A hollow cable tube turns with a wrist joint's output and needs support at its rear end. An encoder board beside it reads two magnet rings, one on each side. Design the piece that carries bearing and board.

Measure z rearward from the ends of four pillars, tapped M2.5, on a 49 mm circle at 45°, 135°, 225° and 315°.

- Bearing 12 × 18 × 4, at z = 1.3 to 5.3; it must float endwise and set the centre itself.
- Board: 1.6 mm thick, a segment of a 55.6 mm circle beyond x = 10.5, with its front face at z = 2.0. It is clamped at two of the pillars.
- Magnet rings, 34.5 mm across, face the board at z = 0.6 and z = 5.0. Within 10.6 mm of the axis they stand back 0.8 mm.
- The piece must pass a 56 mm bore.
- Load: the tube's weight, at 30 rpm. Yearly need: 6,000.

The magnet rings leave 4.4 mm between their faces, so the piece is a thin web with a thicker hub and rim. It is turned from 6061-T6 bar, then milled for the board and the screws.

The hub is 20.2 mm across and 5 mm long, and reaches into the hollows of both rings with 0.5 mm to spare at each end. Its 18 mm seat is 4.2 mm deep before a lip, so the 4 mm bearing floats 0.2 mm.

The rim stands on the pillars and is 3.6 mm thick. The web is 1.5 mm and lies at the rear, 1.5 mm clear of the front ring. Beyond x = 10.3 I mill 1.6 mm off the rear. That removes the web there, opens a window for the sensors, and leaves a 2 mm rim as the board's seat.

The screw holes are 2.8 mm, so the bearing can centre the mount before the screws are tightened. At 55.6 mm outside, it passes the bore.

The part in FreeCAD (millimetres):

```python
"""Small encoder mount. Here z runs forward and the pillars end at z = -24, so the brief's z is -24 minus this one."""

import math
import FreeCAD as App
import Part
from FreeCAD import Vector

CLEAR = {2: 2.2, 2.5: 2.8, 3: 3.4, 4: 4.5, 5: 5.5, 6: 6.6, 8: 9}
BOARD = 1.6
MOUNT_AT, MOUNT_RIM, MOUNT_WEB, MOUNT_HUB, MOUNT_LIP, MOUNT_PLAY = 315, 2, 1.5, 5, (1, 0.8), 0.2  # lip: height and thickness
back = -8
tube_bearing = (12, 18, 4)
pillar_r, pillar, pillar_screw = 24.5, 16, 2.5
mount_hub, chord, reader_r = 10.1, 10.5, 27.8
reader = back - pillar - MOUNT_RIM
mount_rim = pillar_r - 4
tail_bearing = reader - (BOARD + MOUNT_HUB) / 2


def polar(r, angle, z=0):
    return Vector(r * math.cos(math.radians(angle)), r * math.sin(math.radians(angle)), z)


def ring(r, count, z=0, phase=0):
    return [polar(r, phase + 360 * k / count, z) for k in range(count)]


def chamfered(points):
    """(r, z) corners of a profile; a third number chamfers that corner."""
    out = []
    for k, (r, z, *size) in enumerate(points):
        if not size:
            out.append((r, z))
            continue
        for other in (points[k - 1], points[(k + 1) % len(points)]):
            part = size[0] / math.dist((r, z), other[:2])
            out.append((r + (other[0] - r) * part, z + (other[1] - z) * part))
    return out


def half_section(points):
    """The face to revolve about z."""
    corners = [Vector(r, 0, z) for r, z in chamfered(points)]
    return Part.Face(Part.makePolygon(corners + corners[:1]))


def mount_profile():
    """The hub seats the tube's bearing. That is the output's floating bearing, so its outer ring stands a little off the lip."""
    seat, back, rim_face, front = tube_bearing[1] / 2, reader - BOARD, reader + MOUNT_RIM, tail_bearing + MOUNT_HUB
    return [(seat, tail_bearing, 0.2), (mount_hub, tail_bearing, 0.2), (mount_hub, back), (reader_r, back), (reader_r, rim_face), (mount_rim, rim_face),
            (mount_rim, back + MOUNT_WEB), (mount_hub, back + MOUNT_WEB), (mount_hub, front),
            (seat - MOUNT_LIP[0], front), (seat - MOUNT_LIP[0], front - MOUNT_LIP[1]), (seat, front - MOUNT_LIP[1])]


def mount_screws(z=0):
    return ring(pillar_r, 4, z, -MOUNT_AT)


def mount_holes():
    return [Part.makeCylinder(CLEAR[pillar_screw] / 2, BOARD + MOUNT_RIM + 0.5, p) for p in mount_screws(reader - BOARD)]


part = half_section(mount_profile()).revolve(Vector(0, 0, 0), Vector(0, 0, 1), 360)
part = part.cut(Part.makeBox(2 * reader_r, 2 * reader_r, BOARD, Vector(chord - MOUNT_PLAY, -reader_r, reader - BOARD)))
part = part.cut(mount_holes())

result = part.removeSplitter()
Part.show(result)
```
